A transformer's core and coils, about 650 kg, are lowered by crane into a steel tank where nobody can see the floor. Pins on that floor must guide them home and then stop them sliding.

- The assembly stands on two flat steel feet, 12 mm thick. Each foot has two holes of 18 mm, opened underneath by a 90° countersink to 29 mm.
- Hole centres, from the middle of the floor: x = ±260, y = ±175 mm.
- The crane may be up to 10 mm off as the feet arrive.
- On the road the load pushes sideways with half its weight, 3.2 kN. Because of the play in the holes, one pin may take it all.
- The floor is 5 mm steel plate, and the tank is filled with oil at up to 102 °C.
- 4,000 pins a year.

The pin has two jobs: to find a hole that is 10 mm off, and to hold 3.2 kN sideways.

It is a plain S235 turning, because that steel welds readily to the floor plate. At 16 mm diameter it has 1 mm of play all round in the 18 mm hole. With the whole push at the foot's top face, 12 mm up, the bending stress is 3,200 × 12 / 402 = 95 MPa, well under the 235 MPa yield.

The straight part is 16 mm high, so it passes right through the foot with 4 mm to spare. Above it a 14 mm cone narrows to 8 mm. That tip enters the 29 mm countersink when it is up to 10.5 mm off centre, and countersink and cone then draw the foot across. The base is left square for a weld all round, and the countersink gives the bead its room. Paint protects the pin together with the tank.

The model, in CadQuery:

```python
"""Locating pin."""

import cadquery as cq

PIN_D = 16
PIN_H, PIN_TIP = 30, 14

result = (
    cq.Workplane("XZ")
    .polyline([(0, 0), (PIN_D / 2, 0), (PIN_D / 2, PIN_H - PIN_TIP), (PIN_D / 4, PIN_H), (0, PIN_H)])
    .close()
    .revolve(360, (0, 0, 0), (0, 1, 0))
)
```
